Each pair of handcuffs comes with two keys, 100,000 a year. The key must also fit other makes, so its working end is the common one: barrel 3.4 mm, bore 2.0 mm and 6 mm deep, bit 3 mm long and 1.2 mm thick, reaching 3.5 mm from the axis.

In our lock the barrel passes a 3.8 mm hole with a 1.7 mm wide slot. It turns on a 1.8 mm post that stands 5.7 mm above its stop; the stop lies 6.3 mm below the case's face. Turned one way the bit lifts a pawl, the other way it pushes a slider.

The same key sets the double lock. It enters a 2.1 mm hole in the case's edge and presses a pin 3.2 mm deep.

Cold, gloved fingers must be able to turn it. It hangs on a ring of 0.7 mm wire and lives outdoors.

The barrel, bit, grip and tip all lie on one plane, so the key is metal injection moulded in 42CrMo4, parted through the middle of the grip. Only the bore is drilled, 6 mm deep. It is then hardened to 42 HRC and nickel plated, since the barrel's wall is just 0.7 mm.

The grip is a 15.5 mm disc, 1.6 mm thick, with its edges broken by 0.2 mm. Its 8.5 mm hole takes the ring. The barrel stands about 21 mm out of the grip, so the fingers stay well clear of the case when the key is 6.3 mm deep.

Opposite the barrel is the tip for the double lock, 1.8 mm in diameter. It projects 6 mm beyond a 2.8 mm bead at its root, more than the 3.2 mm it has to reach. The bit's outer corners are rounded so that it slips in and out through the slot; the edges that rub on the pawl and slider stay square. The whole key is 43 mm long.

CAD program (CadQuery, mm):

```python
"""Key. The barrel points along +x from the middle of the grip."""

import math

import cadquery as cq

GRIP_D, GRIP_HOLE, GRIP_T = 15.5, 8.5, 1.6
BARREL_D = 3.4  # the common cuff key
BORE_D, BORE_L = 2, 6
BARREL_FROM, BARREL_TO = 6.6, 29
BIT_R, BIT_L, BIT_T = 3.5, 3, 1.2
KEY_TIP_D, KEY_TIP_TO, BEAD_D, BEAD_AT = 1.8, 14, 2.8, 6.6

grip = (
    cq.Workplane("XY")
    .workplane(offset=-GRIP_T / 2)
    .circle(GRIP_D / 2)
    .circle(GRIP_HOLE / 2)
    .extrude(GRIP_T)
    .edges("%CIRCLE")
    .chamfer(0.2)  # tumbled round
)

# barrel and double-lock tip
barrel = (
    cq.Workplane("XY")
    .moveTo(BARREL_TO, 0)
    .lineTo(BARREL_TO, BARREL_D / 2 - 0.2)
    .tangentArcPoint((-0.2, 0.2))
    .lineTo(BARREL_FROM, BARREL_D / 2)
    .tangentArcPoint((-BARREL_D / 2, -BARREL_D / 2))
    .close()
    .revolve(360, (0, 0, 0), (1, 0, 0))
)
bead_start = -BEAD_AT - math.sqrt((BEAD_D / 2) ** 2 - (KEY_TIP_D / 2) ** 2)
tip = (
    cq.Workplane("XY")
    .moveTo(-KEY_TIP_TO, 0)
    .lineTo(-KEY_TIP_TO, KEY_TIP_D / 2 - 0.2)
    .tangentArcPoint((0.2, 0.2))
    .lineTo(bead_start, KEY_TIP_D / 2)
    .threePointArc((-BEAD_AT, BEAD_D / 2), (-BEAD_AT + BEAD_D / 2, 0))
    .close()
    .revolve(360, (0, 0, 0), (1, 0, 0))
)

bit = (
    cq.Workplane("XY")
    .box(BIT_L, BIT_R, BIT_T, centered=(False, False, True))
    .edges("|Z and >Y")
    .fillet(0.6)
    .translate((BARREL_TO - BIT_L, 0, 0))
)

bore = (
    cq.Workplane("XY")
    .polyline(
        [
            (BARREL_TO, 0),
            (BARREL_TO, BORE_D / 2),
            (BARREL_TO - BORE_L, BORE_D / 2),
            (BARREL_TO - BORE_L - 0.3 * BORE_D, 0),  # the drill's point
        ]
    )
    .close()
    .revolve(360, (0, 0, 0), (1, 0, 0))
)

result = grip.union(barrel).union(tip).union(bit).cut(bore)
```
